Wires pass through the middle of a robot joint, inside a motor shaft that spins at 2,020 rpm. This part keeps them off it. It turns with the joint's output, at 20 rpm, and also carries the output encoder.

Measure z from the output seam. The output flange has a Ø17.5 bore from z = 1.85 to 8.7, and the part has to be fixed there. The motor shaft's bore is Ø20, from z = 9.5 to 120.6. The encoder ring, Ø17.04 bore, sits at z = 125. A 17 x 23 x 4 mm bearing steadies the far end, from z = 131.6 to 135.6.

The bundle is four wires, 4.5 mm across. They twist up to a full turn each way, so they need to lie loose. A nylon bush will line the far mouth. Loads are only the wires' drag and the encoder's weight. Yearly need: 1,200.

Three sizes settle the section. The bearing and encoder want Ø17, the spinning shaft leaves Ø20, and the wires want all the room they can get. A 1.25 mm wall gives a Ø14.5 bore, three times the bundle, and 1.5 mm of air to the shaft all round.

The flange end is turned to Ø17.55 and pressed into the Ø17.5 bore over almost 7 mm. A Ø21 collar, 1.5 mm thick, stops it at the right depth. From there a short cone leads down to the Ø17.01 journal, so encoder and bearing go on from the far end. The tube ends 0.5 mm beyond the bearing. A 0.5 mm chamfer at the bore's flange end spares the insulation; the same at the far mouth leads the bush in.

Drawn 6061 tube brings the bore nearly finished. At 136 mm long and 17 across, the thin wall would deflect from the tool, so it is turned against the tailstock.

The model, in CadQuery:

```python
"""Large cable tube."""

import math
import cadquery as cq

TOOTH_ROOT = 1.35
BEARING_WIDTH, BEARING_LIP = 7, 1.5
BEARING_FLOAT = 0.8
WINDING_GAP = 1
CODE_SEAT = 10
CODE_RING = 1.6
CODE_GAP = 1.4
BOARD, BOARD_SPACER, PLATE = 1.6, 8, 4
TUBE_SEAT = 0.25
CABLE_TUBE_WALL = 1.25
JOURNAL_TIGHT = 0.005

back, gear_length = 17, 42
stack, end_turns, winding = 30, 4, 6
tube = 17

shoulder = back + gear_length
stack_from = shoulder + WINDING_GAP + end_turns
stack_to = stack_from + stack
rear_bearing = stack_to + winding + 0.5
front_bearing = back - 0.5 - BEARING_WIDTH
deck = rear_bearing + BEARING_WIDTH + BEARING_LIP
code = deck + CODE_SEAT
board = code + CODE_RING + CODE_GAP
plate = board + BOARD + BOARD_SPACER
mouth = plate + PLATE + 0.5
front = TOOTH_ROOT + 0.5


def broken(points):
    """The corners of a profile; (r, z, c) is a corner with a chamfer c."""
    corners = []
    for before, point, after in zip(points[-1:] + points[:-1], points, points[1:] + points[:1]):
        for other in (before, after) if len(point) > 2 else (None,):
            share = point[2] / math.dist(point[:2], other[:2]) if other else 0
            corners.append(tuple(a + share * (b - a) for a, b in zip(point[:2], other or point)))
    return corners


r, bore, collar, seat, end = tube / 2, tube / 2 - CABLE_TUBE_WALL, front - 1.5, front_bearing - BEARING_FLOAT, mouth
tight, journal = r + TUBE_SEAT + 0.025, r + JOURNAL_TIGHT
profile = [
    (bore, collar, 0.5),
    (r + 2, collar),
    (r + 2, front),
    (tight, front),
    (tight, seat),
    (journal, seat + 0.8),
    (journal, end, 0.3),
    (bore, end, 0.5),
]

result = cq.Workplane("XZ").polyline(broken(profile)).close().revolve(360, (0, 0), (0, 1))
```
